Four quadcopter arm roots, each 6 mm thick, meet at the frame's centre, and this plate closes the clamp from below. Nine M3 countersunk screws with 6 mm heads enter through it at (±23.2, ±23.2), (±4, ±16.2) and (0, 0), measured from that centre. At full thrust each root pushes down on it with about 100 N near its inner screw. Board screws with 5.7 mm heads seat above this plate, at (±15.25, ±15.25) or (±10, ±10), and must be put in and slackened from below with the plate in place. It is the lowest face of the frame and slides over concrete. The yearly need is 400.

The underside should be nearly smooth and the board screws reachable, so this is a 2 mm routed plate of phenolic laminate, reinforced with T300 carbon cloth (3K plain weave, 0/90), with countersunk holes. Each countersink is 6 mm wide on a 3.4 mm hole, so it is 1.3 mm deep and leaves 0.7 mm of straight bore. A deeper one would leave a knife edge under the head. The heads' rims stand 0.2 mm proud.

Openings of 6 mm at both board patterns pass the 5.7 mm heads. A way 4.2 mm wide joins each pair into one cutout.

The outline has four lobes, one under each arm root, that reach out round the outer screws. Between them the edge is drawn in with large radii, where there is no arm to support.

CAD program (CadQuery, mm):

```python
"""Cross plate, drawn upside down about the frame's centre: its countersunk underside is at z = 2."""

import math
import cadquery as cq

M3_SINK = 6
SUNK_HOLE_D = 3.4
PLATE_T = 2


def four_ways(*points):
    return [(side * x, end * y) for x, y in points for side, end in ((1, 1), (-1, 1), (-1, -1), (1, -1))]


OUTER_SCREW, INNER_SCREW = (23.2, 23.2), (4, 16.2)
STACK_LARGE, STACK_SMALL = 30.5, 20  # flight stack patterns 30.5 x 30.5 and 20 x 20, M3
STACK_SCREW, STACK_SPARE = (STACK_LARGE / 2, STACK_LARGE / 2), (STACK_SMALL / 2, STACK_SMALL / 2)
HEAD_ROOM_D = 6  # passes a stack screw's head; those of the small pattern go through the arm too, and seat all round on the plate above the arms
CLAMP_HOLES = [*four_ways(OUTER_SCREW, INNER_SCREW), (0, 0)]
WAIST, WAIST_R = 11.5, 18
CROSS = [(25.6, 30.2, 2.5), (30.6, 22.2, 3)]  # one lobe
CROSS_THROAT, CROSS_THROAT_R = 18.3, 30
HEAD_WAY_W = 4.2  # between the openings for the stack screws' heads


def mirrored(corners):
    return [(-x, y, radius) for x, y, radius in reversed(corners) if x]


half = [(0, CROSS_THROAT, CROSS_THROAT_R), *CROSS, (WAIST, 0, WAIST_R),
        *[(x, -y, radius) for x, y, radius in reversed(CROSS)], (0, -CROSS_THROAT, CROSS_THROAT_R)]
corners = half + mirrored(half)
plate = cq.Workplane("XY").polyline([(x, y) for x, y, _ in corners]).close().extrude(PLATE_T)
for x, y, radius in corners:
    plate = plate.edges("|Z").edges(cq.selectors.NearestToPointSelector((x, y, PLATE_T / 2))).fillet(radius)

span = math.dist(STACK_SCREW, STACK_SPARE)
head_r = HEAD_ROOM_D / 2
way_side = HEAD_WAY_W - head_r  # the other side of the way is tangent to both openings
reach = math.sqrt(head_r**2 - way_side**2)
keyhole = (
    cq.Workplane(cq.Plane(origin=(*STACK_SPARE, 0), xDir=(1, 1, 0), normal=(0, 0, 1)))
    .moveTo(0, -head_r)
    .lineTo(span, -head_r)
    .threePointArc((span + head_r, 0), (span - reach, way_side))
    .lineTo(reach, way_side)
    .threePointArc((-head_r, 0), (0, -head_r))
    .close()
    .extrude(PLATE_T)
)
keyholes = keyhole.mirror("YZ", (0, 0, 0), union=True).mirror("XZ", (0, 0, 0), union=True)

result = (
    plate.cut(keyholes)
    .faces(">Z")
    .workplane(origin=(0, 0, 0))
    .pushPoints(CLAMP_HOLES)
    .cskHole(SUNK_HOLE_D, M3_SINK, 90)
)
```
